- Fixed body of a hollow robot joint; it keeps motor and shaft bearing true to the gear. 1,500 a year, indoors.
- Datum: rear face of the gear's brim, plus is rearward; angles seen from the rear.
- Brim: 90 mm across, bore 76, diaphragm at −4.25. Twelve holes for M3 every 30° from 0° on an 84 mm circle; three screws, at 90°, 210° and 330°, hold the gear and reach 5.5 mm in. 3 mm dowels on the same circle at 15° and 195°, reaching 5 mm in; their holes are drilled 2.8 and reamed through both parts once the brim is pressed on.
- Gear barrel ahead: bore 49, flexing 0.3 inward. The wave generator ends at −16.5.
- Shaft seal 35 × 42 × 4 from −16; bearing 30 × 42 × 7 from −11.
- Stator 67 × 14 from +2.5; end turns 3 mm longer each way, 62.8 across.
- Bearing plate seats at +22.5, spigot 67.04 × 1.5; M2 screws on 71.5 at 5°, 90°, 180°, 250°.
- Cover, 79 across, on the same face: M2.5 on 72 at 45°, then every 90°.
- The robot's link may bolt on from behind by the same twelve holes, with small-head M3 screws, 4.5 across, which pass the body; in the three holes that the gear's screws share, they reach at most 4 mm in.
- Load: 91 N·m torque, 100 N·m tilting.

The torque is light work for the link's screws: 91 / 0.042 / 12 = 181 N at each. Tilting pulls up to 4 × 100 / (12 × 0.084) = 400 N at one of the link's twelve. The gear has only three screws, so there tilting pulls up to 4 × 100 / (3 × 0.084) = 1,590 N at one, still under the 2,200 N or so to which an M3 of class 8.8 is tightened. By friction, at 0.15, these three hold only 0.15 × 3 × 2,200 × 0.042 = 42 N·m of the 91, so that joint needs its two dowels. Alone, they take the torque with 91 / 0.084 = 1,083 N each, which is 1,083 / (3 × 5) = 72 MPa on the aluminium. Aluminium 6061-T6 therefore does, and it carries the stator's heat to the link. I turn it from bar and anodise it.

The flange is 10 mm thick and tapped right through, so the gear's screws enter from the front and the link's from behind. A 76.01 mm pilot presses into the brim.

The nose is 46.5 mm across. That leaves about 0.95 mm to the barrel where it flexes inward, and 2.25 mm of wall round the bearing. A 1 mm rib, bored 39.5, parts seal from bearing and gives both a stop; a groove behind the bearing takes a retaining ring.

The stator is bonded in a 67.05 mm bore against a shoulder. The same bore runs on to the rear face and centres the bearing plate, so both shaft bearings refer to surfaces cut in one chucking with the stator's seat.

The part in CadQuery (millimetres):

```python
"""Motor housing. Holds the stator; its nose reaches into the flexspline with the front bearing and the grease seal.

Z runs to the rear; the brief's datum, the rear face of the brim, lies at z = 31.
"""

import math
import cadquery as cq

RING_D = 90
BODY_D = 79
BRIM_BACK = 31
SHOULDER = 41
SEAM = 53.5
EDGE = 0.3  # broken edge
LEAD = 0.5  # lead-in of a seat
BOLT_D = 3
BOLT_HOLE = 3.5
RING_PCD = 84
RING_BOLTS = range(0, 360, 30)
BOND = 0.05  # gap of a bonded seat
GRIP = 0.01  # interference of the dowels, and of the pilot in the brim
BRIM_PILOT = 76
DOWEL_D = 3
DOWEL_L = 12
RING_DOWELS = (15, 195)
RING_DOWEL_Z = 24
FRONT_BEARING = (30, 42, 7)  # ISO 15, 6806
SHAFT_SEAL = (35, 42, 4)
FRONT_BEARING_Z = 20
SNAP_RING_Z = FRONT_BEARING_Z + FRONT_BEARING[2]
SNAP_GROOVE_D = 43.2
SNAP_GROOVE_W = 1.6
STATOR_D = 67
STACK_Z = 33.5
NOSE_D = 46.5
NOSE_FRONT = 15
NOSE_RIB_BORE = 39.5
WALL_FRONT = 27.5
WALL_BACK = 29.5
WINDING_ROOM_D = 65
PLATE_PCD = 71.5
PLATE_SCREWS = (5, 90, 180, 250)  # out of step, so that the plate fits one way only
SMALL_SCREW_D = 2
COVER_PCD = 72
COVER_SCREWS = range(45, 405, 90)
COVER_SCREW_D = 2.5


def polar(circle_d, angle):
    return circle_d / 2 * math.cos(math.radians(angle)), circle_d / 2 * math.sin(math.radians(angle))


def on_circle(circle_d, angles):
    """Places on a bolt circle."""
    return [polar(circle_d, a) for a in angles]


def level(z):
    return cq.Workplane("XY", origin=(0, 0, z))


def round_piece(corners):
    """Round piece from its half section, with its chamfers and radii."""
    body = (
        cq.Workplane("XZ")
        .polyline([(d / 2, z) for d, z, *_ in corners])
        .close()
        .revolve(360, (0, 0, 0), (0, 1, 0))
    )
    for d, z, *size in corners:
        if size:
            corner = body.edges("%CIRCLE").filter(
                lambda e: abs(e.radius() - d / 2) < 1e-3 and abs(e.Center().z - z) < 1e-3
            )
            body = corner.chamfer(size[0]) if size[0] > 0 else corner.fillet(-size[0])
    return body


SEAL_SEAT_BACK = NOSE_FRONT + SHAFT_SEAL[2]
HOUSING_SECTION = [
    (SHAFT_SEAL[1], NOSE_FRONT, LEAD), (NOSE_D, NOSE_FRONT, LEAD), (NOSE_D, WALL_FRONT, -1), (BRIM_PILOT + GRIP, WALL_FRONT, LEAD),
    (BRIM_PILOT + GRIP, BRIM_BACK), (RING_D, BRIM_BACK, EDGE), (RING_D, SHOULDER, EDGE), (BODY_D, SHOULDER, -LEAD), (BODY_D, SEAM, EDGE),
    (STATOR_D + BOND, SEAM, EDGE), (STATOR_D + BOND, STACK_Z), (WINDING_ROOM_D, STACK_Z), (WINDING_ROOM_D, WALL_BACK, -LEAD),
    (FRONT_BEARING[1], WALL_BACK, EDGE), (FRONT_BEARING[1], SNAP_RING_Z + SNAP_GROOVE_W), (SNAP_GROOVE_D, SNAP_RING_Z + SNAP_GROOVE_W),
    (SNAP_GROOVE_D, SNAP_RING_Z), (FRONT_BEARING[1], SNAP_RING_Z), (FRONT_BEARING[1], FRONT_BEARING_Z), (NOSE_RIB_BORE, FRONT_BEARING_Z),
    (NOSE_RIB_BORE, SEAL_SEAT_BACK), (SHAFT_SEAL[1], SEAL_SEAT_BACK)]
HOUSING_DOWEL_DEPTH = RING_DOWEL_Z + DOWEL_L - BRIM_BACK + 1
HOUSING_THREAD = 7

housing = (
    round_piece(HOUSING_SECTION)
    .copyWorkplane(level(SHOULDER))
    .pushPoints(on_circle(RING_PCD, RING_BOLTS))
    .cskHole(BOLT_D, BOLT_HOLE, 90)
    .copyWorkplane(level(BRIM_BACK))
    .pushPoints(on_circle(RING_PCD, RING_DOWELS))
    .circle((DOWEL_D - GRIP) / 2)
    .cutBlind(HOUSING_DOWEL_DEPTH)
    .copyWorkplane(level(SEAM))
    .pushPoints(on_circle(COVER_PCD, COVER_SCREWS))
    .hole(COVER_SCREW_D, HOUSING_THREAD)
    .copyWorkplane(level(SEAM))
    .pushPoints(on_circle(PLATE_PCD, PLATE_SCREWS))
    .hole(SMALL_SCREW_D, HOUSING_THREAD)
)

result = housing
```
